The signal connector of a motor is screwed to a flat pad on the encoder's cover, and coolant must not enter between them.

- Pad: 39.5 mm wide at one end and 38.2 at the other, with a 32 mm square opening for the wires; the opening's corners are filled by screw bosses of 3 mm radius.
- Connector: 38.1 mm square flange, with a barrel 28.6 mm across that passes down into the opening.
- Four M3 screws on a 29.4 mm square go through the joint into blind threads.
- Gap between flange and pad when tightened: 0.8 mm.
- IP67 with the plug fitted; up to about 116 °C inside.
- Yearly need: 3,000.

The screws end in blind threads, so they may pass through the seal, and a plain square with holes is enough. I cut it on a steel-rule die from 1 mm FKM, which is squeezed 20% in the 0.8 mm gap. Nothing solid sets that gap, so the screws need an even, light torque.

The square is 38.8 mm: the screws' pitch, their 3.2 mm holes and 3.1 mm of rubber outside them. At the pad's narrow end it stands out by about 0.3 mm a side.

The middle hole is round, 31 mm, which gives the barrel 1.2 mm all round. Midway along each side the sealing width runs from the opening's edge at 16 mm to the flange's edge at 19 mm, so 3 mm is left. At the corners each boss backs only 1.4 mm of rubber round its screw hole; that is the weakest place of the seal, and is to be tested.

The model, in CadQuery:

```python
"""Pad gasket."""

import cadquery as cq

BOX_R = 3
GASKET_T = 1
GASKET_WEB = 3.1
GASKET_HOLE = 3.2
SIGNAL_HOLES = 29.4
PAD_HOLE_D = 31

width = SIGNAL_HOLES + GASKET_HOLE + 2 * GASKET_WEB
gasket = (
    cq.Workplane("XY")
    .rect(width, width)
    .extrude(GASKET_T)
    .edges("|Z")
    .fillet(BOX_R)
    .cut(cq.Workplane("XY").circle(PAD_HOLE_D / 2).extrude(GASKET_T))
    .cut(
        cq.Workplane("XY")
        .rarray(SIGNAL_HOLES, SIGNAL_HOLES, 2, 2)
        .circle(GASKET_HOLE / 2)
        .extrude(GASKET_T)
    )
)

result = gasket
```
